Holds a nut and a spring wire at one corner of a processor heatsink. Datum: the nut's axis on the base's top, x outward, z up, mm.

- Nut: flange 9.8 x 2.7 high, body 8.6. It must turn, float 0.25 sideways, rise 3.85 and then be caught
- Wire, 1.4 thick: axle along y at x = −7.3, z = 1.9. Its finger loop has legs at y = ±6.9 and leans 39.5° outward when locked; it swings 38° inward. A stub on the front leg ends at y = −1.8, 2.4 from the axle. At y = −7.5 the axle turns down into a crank, which passes the base's edge and swings 38° outward as the loop unlocks
- The loop pinches whatever lies between stub and rear leg with about 8 N. It must stop when locked and stay put at both ends
- Base: holes of 2 at (4.8, −4.3) and (−4.3, 4.8), 2.5 deep, hollow below. A rib 1.2 wide, 1.2 high and 6 long bears the wire's axle
- A T30 key comes from above, into the nut's top
- Warm server air; flame class V-0
- 100,000 a year

So many small surfaces in one piece call for injection moulding, in flame-rated PA6-GF30. Every room for nut and wire opens downward, so the mould needs no slides, and the base closes the rooms once the part is fitted.

A wall 8.6 mm high runs 255 degrees round the nut. Its upper lip has a 9.1 mm opening: the body floats in it, and the 9.8 flange catches after 3.85 mm of lift. The axle lies in a groove 1.7 mm wide, and a hood gives the wire's stub room to swing.

Two posts with sloping faces stop the loop's legs when locked. Behind the nut a ridge stands 0.35 mm into the rear leg's path, about halfway through the swing. The loop must spread to pass it, and so stays at either end.

Two 1.8 mm pegs go through the base and are heat-staked to 3.2 mm heads, which saves screws.

The model, in CadQuery:

```python
"""Right retainer."""

import cadquery as cq
from math import atan2, cos, radians, sin, tan

LENGTH = 113
BASE_T = 4.5
MOULD_DRAFT = 0.7
RELIEF_H = 2
NUT_Y = 49.1
POST_PITCH = 0.7
NUT_D = 8.6
FLANGE_D = 9.8
FLANGE_H = 2.7
NUT_PLAY = 0.5
NUT_TURNS = 5.5  # from the retainer's lip until the flange seats; the loop still swings over the raised nut
NUT_LIFT = NUT_TURNS * POST_PITCH
WIRE_D = 1.4
SWING = 38
AXLE_X, AXLE_Z = -7.3, 1.9
LOOP_L, LOOP_LEAN, LOOP_Y = 22.8, 39.5, 6.9
STUB_RISE, STUB_END = 2.4, -1.8  # the wire's free end in the hood
FLOOR_T, FLOOR_IN, FLOOR_OUT, FLOOR_BACK = 2.2, -5.3, 7, 6.6
BLOCK_X, BLOCK_Y, BLOCK_W = 4.3, -5.3, 1.7  # the floor's corner under the small guide
HOUSE_X, HOUSE_W, HOUSE_Y, HOUSE_H = -9.7, 5.3, 4.6, 4
HOOD_Y, HOOD_H, GABLE_Y, GABLE_T = -5.1, 6.3, -4.4, 1.1
GUIDE_R, GUIDE_H, GUIDE_CHAMFER = 6.3, 8.6, 0.4
GUIDES = ((10, 255, GUIDE_H), (-100, 60, 1.5))  # the wall round the nut, and the sill in its gap: start, arc, height
SMALL_GUIDE, SMALL_GUIDE_R = (-41, 18, 6.2), 6.7
STOP_X, STOP_W, PILLAR_Y, PILLAR_BACK = -3.6, 2.4, -6.4, -5.5  # the front post stops the locked loop; the wall steps back to either side of it
REAR_STOP_X, PLAY = -3.5, 0.3  # a second post stops the loop's other leg
SHUT_DRAFT = 3.2  # of the rooms in which the mould's core shuts on its cavity
RIDGE_X, RIDGE_W, RIDGE_RISE, RIDGE_ROOT, RIDGE_Z = -5.15, 2.8, 0.35, 4.5, 7
PEG_D = 1.8
PEG_HEAD_D = 3.2
PEG_HEAD_H = 0.8
PEGS = ((4.8, -4.3), (-4.3, 4.8))
MOULD_SLOPE = tan(radians(MOULD_DRAFT))


def half_space(point, normal):
    """A block large enough to hold all of the part on the normal's side of a plane."""
    return cq.Workplane(cq.Plane(origin=point, normal=normal)).rect(100, 100).extrude(50)


HOOD_FRONT = half_space((0, HOOD_Y, 0), (0, cos(radians(SHUT_DRAFT)), -sin(radians(SHUT_DRAFT))))


def rect(x0, y0, x1, y1):
    return [(x0, y0), (x1, y0), (x1, y1), (x0, y1)]


def about_axle(length, lean):
    return AXLE_X + length * sin(radians(lean)), AXLE_Z + length * cos(radians(lean))


def drafted(outline, height, angle=MOULD_DRAFT):
    """A block on z = 0 that narrows upward, from a list of corners, counterclockwise."""
    inset = height * tan(radians(angle))
    base = [cq.Vector(x, y, 0) for x, y in outline]
    top = []
    for before, corner, after in zip(base[-1:] + base[:-1], base, base[1:] + base[:1]):
        a, b = (corner - before).normalized(), (after - corner).normalized()
        top.append(corner + (b - a) * (inset / a.cross(b).z) + cq.Vector(0, 0, height))
    polygons = [base, top]
    for i in range(len(base)):
        polygons.append([base[i - 1], base[i], top[i], top[i - 1]])
    faces = [cq.Face.makeFromWires(cq.Wire.makePolygon(p, close=True)) for p in polygons]
    return cq.Workplane(obj=cq.Solid.makeSolid(cq.Shell.makeShell(faces)))


def sector(r, start, arc, height):
    # A drafted wedge, reaching well past the rim, trims a cone
    middle = radians(start + arc / 2)
    x, y = 0.05 * r * cos(middle), 0.05 * r * sin(middle)
    wedge = [(x, y)]
    for i in range(4):
        a = radians(start + arc * i / 3)
        wedge.append((3 * r * cos(a) - 2 * x, 3 * r * sin(a) - 2 * y))
    cone = cq.Workplane(obj=cq.Solid.makeCone(r, r - height * MOULD_SLOPE, height))
    return cone.intersect(drafted(wedge, height))


def retainer_hollows():
    # The rooms for nut and wire, all open downward
    lip, r, groove = FLANGE_H + NUT_LIFT, FLANGE_D / 2 + 0.2, (WIRE_D + PLAY) / 2
    wide, roof = STUB_RISE * sin(radians(SWING / 2)) + groove, AXLE_Z + STUB_RISE + groove
    left, near, wall, far = HOUSE_X + 0.8, RIDGE_ROOT - 0.6, LOOP_Y - WIRE_D / 2 - 0.45, LOOP_Y + WIRE_D
    return (
        drafted(rect(AXLE_X - wide, HOOD_Y - 1, AXLE_X + wide, STUB_END + roof * MOULD_SLOPE), roof)  # the stub swings in the hood, and bears on its back
        .union(drafted(rect(AXLE_X - groove, STUB_END - 1, AXLE_X + groove, HOUSE_Y), AXLE_Z + groove))
        .intersect(HOOD_FRONT)
        .union(cq.Workplane(obj=cq.Solid.makeCone(r + lip * tan(radians(SHUT_DRAFT)), r, lip)))
        .union(drafted([(left, near), (FLOOR_IN, near), (FLOOR_IN, wall), (REAR_STOP_X + 0.5, wall),
                        (REAR_STOP_X + 0.5, far), (left, far)], RIDGE_Z, SHUT_DRAFT))  # under the ridge
        .union(drafted(rect(AXLE_X - groove, HOOD_Y - 4, FLOOR_IN + 0.6, HOOD_Y + 1.5), 1, SWING))  # lets the unlocked crank under the ledge
    )


hand = 1
staked = True

(lx, lz), (sx, sz) = about_axle(LOOP_L, LOOP_LEAN), about_axle(STUB_RISE, SWING / 2)
front, post, leg, stops = NUT_Y - LENGTH / 2, STOP_X + STOP_W, LOOP_Y - WIRE_D / 2, []
front_post = [(STOP_X, front), (post, front), (post, PILLAR_Y), (0, PILLAR_Y), (0, GABLE_Y), (STOP_X, GABLE_Y)]
for x, z, outline in ((sx, sz, front_post), (AXLE_X, AXLE_Z, rect(REAR_STOP_X, RIDGE_ROOT, 0, leg + WIRE_D))):
    lean = atan2(lx - x, lz - z)
    # each leg lies on the slope of a post when the loop is locked
    slope = half_space((x + WIRE_D / 2 / cos(lean), 0, z), (cos(lean), 0, -sin(lean)))
    stops.append(drafted(outline, GUIDE_H).intersect(slope))

hood = drafted(rect(HOUSE_X, GABLE_Y, STOP_X, GABLE_Y + GABLE_T), GUIDE_H).intersect(
    half_space((HOUSE_X, 0, HOOD_H - 0.2), (1, 0, -1))
)
for back, height in ((HOUSE_Y, HOUSE_H), (STUB_END + GABLE_T, HOOD_H)):  # over the axle, and over the stub
    hood = hood.union(drafted(rect(HOUSE_X, HOOD_Y - 1, HOUSE_X + HOUSE_W, back), height))
hood = hood.intersect(HOOD_FRONT)

guide = sector(SMALL_GUIDE_R, *SMALL_GUIDE).faces(">Z").edges().chamfer(GUIDE_CHAMFER)

retainer = drafted([(FLOOR_IN, front), (0, front), (0, 0), (BLOCK_X, BLOCK_Y), (BLOCK_X + BLOCK_W, BLOCK_Y), (FLOOR_OUT, BLOCK_Y + 1),
                    (FLOOR_OUT, FLOOR_BACK - 3), (FLOOR_OUT - 3, FLOOR_BACK), (FLOOR_IN, FLOOR_BACK)], FLOOR_T)
for wall in GUIDES:
    retainer = retainer.union(sector(GUIDE_R, *wall))
retainer = retainer.union(drafted(rect(FLOOR_IN, PILLAR_BACK, post, GABLE_Y + GABLE_T), GUIDE_H))
retainer = retainer.union(drafted(rect(FLOOR_IN - 0.6, 1.5, 0, leg + 0.07), GUIDE_H))  # backs the ridge; less its draft, it meets the locked leg

tip, half = AXLE_X - WIRE_D / 2, RIDGE_W / 2
ridge = (
    cq.Workplane("XY", origin=(0, 0, RIDGE_Z))
    .polyline([(tip, RIDGE_ROOT), (RIDGE_X + 2 * half, RIDGE_ROOT), (RIDGE_X + 2 * half, leg - RIDGE_RISE), (RIDGE_X, leg + RIDGE_RISE),
               (RIDGE_X - half, leg), (tip, leg)])
    .close()
    .extrude(GUIDE_H - RIDGE_Z)
)
for piece in (ridge, *stops, hood, guide):
    retainer = retainer.union(piece)
retainer = retainer.cut(retainer_hollows())

# leaves the lip that keeps the nut captive
retainer = retainer.cut(
    cq.Workplane("XY", origin=(0, 0, FLANGE_H + NUT_LIFT)).circle((NUT_D + NUT_PLAY) / 2).extrude(GUIDE_H)
)

shank = BASE_T - RELIEF_H + (0 if staked else PEG_HEAD_H * (PEG_HEAD_D / PEG_D) ** 2)
retainer = retainer.union(cq.Workplane("XY").pushPoints(PEGS).circle(PEG_D / 2).extrude(-shank))
if staked:
    retainer = retainer.union(
        cq.Workplane("XY", origin=(0, 0, -shank)).pushPoints(PEGS).circle(PEG_HEAD_D / 2).extrude(-PEG_HEAD_H)
    )
else:
    retainer = retainer.faces("<Z").edges().chamfer(PLAY)

result = retainer if hand > 0 else retainer.mirror("YZ")
```
